This container carries a liquid-nitrogen bath, 102 mm across and 39 mm high, on a 10 mm foam mat of 108 mm diameter, and users lift it by hand in gloves, about 10 N in all. It drops into a lift ring with a 118 mm seat, 6 mm deep; from the seat's floor as datum, two notches in the ring's top, 7.94 mm wide, reach down to 2 mm at left and right, so that the grips always stand there. Two 10 x 3 mm magnets, flush with the underside at 46 mm radius and 10° from the left-right line, tell a reed switch on the lift that it is in place; it may reach 74 mm to the rear and 60 mm up, and 40 are needed a year.

The piece must seat with its grips left and right, insulate the bath and stay fit to touch. It has ears, ribs, lugs and pockets on a round pot, and only 40 are needed a year, so it is printed in PA12 powder and dyed.

The foot is 117.2 mm, 0.8 mm under the seat. Above the ring a cone widens it to 140 mm, which leaves room for foam round the bath. Two lugs 7.1 mm wide drop into the notches and end 0.5 mm above their floors, so the foot carries the weight.

Four ribs, 12 mm wide, stop 51.4 mm from the axis and centre the 51 mm radius bath with 0.4 mm play. Their small area keeps the cold path short of material. The ears reach 100 mm out and are 64 mm wide, hollowed from below for the fingers under a 4 mm top. The magnets are bonded into 3 mm deep pockets in the underside of the 4 mm floor.

CAD program (CadQuery, mm):

```python
"""Holder."""

import math
import cadquery as cq

RING_D = 140
RING_SEAT = 118
RING_H = 9
RING_FLOOR = 3
KEY_W, KEY_DEPTH = 7.938, 4  # two notches in the ring take the holder's lugs: it seats only with its ears left and right
HOLDER_H = 52
HOLDER_WALL = 4
EAR_X = 100
EAR_W = 64
EAR_Z = (32, 50)
HOLDER_BORE, HOLDER_KNEE, RIB_W = RING_D - 12, 19, 12
MAT_T = 10
BATH_D = 102
SENSED_R, SENSED_ANGLES = 46, (10, 190)  # magnets off the middle of the reed, either way round


def span(half):
    return (-half, half)


def polar(radius, degrees):
    return (radius * math.cos(math.radians(degrees)), radius * math.sin(math.radians(degrees)))


def block(x, y, z):
    """A box between the limits x, y and z."""
    return cq.Workplane("XY", origin=(x[0], y[0], z[0])).box(x[1] - x[0], y[1] - y[0], z[1] - z[0], centered=False)


def spin(profile):
    """A solid turned about Z from (radius, z) corners."""
    return cq.Workplane("XZ").polyline(profile).close().revolve(360, (0, 0, 0), (0, 1, 0))


foot, w = RING_SEAT - 0.8, 2 * HOLDER_WALL

ear = (
    block((50, EAR_X), span(EAR_W / 2), EAR_Z)
    .edges("|Z").fillet(11)
    .faces(">Z").edges().fillet(2.5)
)
ear = ear.cut(
    block((RING_D / 2 + 3, EAR_X - 5), span(EAR_W / 2 - 6), (EAR_Z[1] - 1, EAR_Z[1])).edges("|Z").fillet(6)
)
ear = ear.cut(
    block((55, EAR_X - 4), span(EAR_W / 2 - 4), (EAR_Z[0], EAR_Z[1] - 5)).edges("|Z").fillet(7)
)  # finger hold

holder = spin([
    (0, 0),
    (foot / 2 - 1, 0),
    (foot / 2, 1),
    (foot / 2, 8),
    (RING_D / 2, HOLDER_KNEE),
    (RING_D / 2, HOLDER_H - 1.5),
    (RING_D / 2 - 1.5, HOLDER_H),
    (0, HOLDER_H),
])
holder = holder.union(ear).union(ear.mirror("YZ"))

# the two lugs
holder = holder.union(
    block(span(RING_D / 2 - 4), span(KEY_W / 2 - 0.4), (RING_H - RING_FLOOR - KEY_DEPTH + 0.5, HOLDER_KNEE))
)

holder = holder.cut(spin([
    (0, HOLDER_WALL),
    (foot / 2 - w / 2, HOLDER_WALL),
    (foot / 2 - w / 2, 10),
    (HOLDER_BORE / 2, HOLDER_KNEE),
    (HOLDER_BORE / 2, HOLDER_H),
    (0, HOLDER_H),
]))

# ribs that centre the bath
ribs = (
    cq.Workplane("XY", origin=(0, 0, HOLDER_WALL + MAT_T + 5))
    .polarArray((BATH_D + RING_D) / 4 - 1.5, 0, 360, 4)
    .rect((RING_D - BATH_D) / 2 - 3.8, RIB_W)
    .extrude(HOLDER_H - MAT_T - 13)
)
holder = holder.union(ribs)

# the magnets that the lift senses
magnets = (
    cq.Workplane("XY")
    .pushPoints([polar(SENSED_R, angle) for angle in SENSED_ANGLES])
    .circle(10.4 / 2)
    .extrude(3)
)
holder = holder.cut(magnets)

result = holder
```
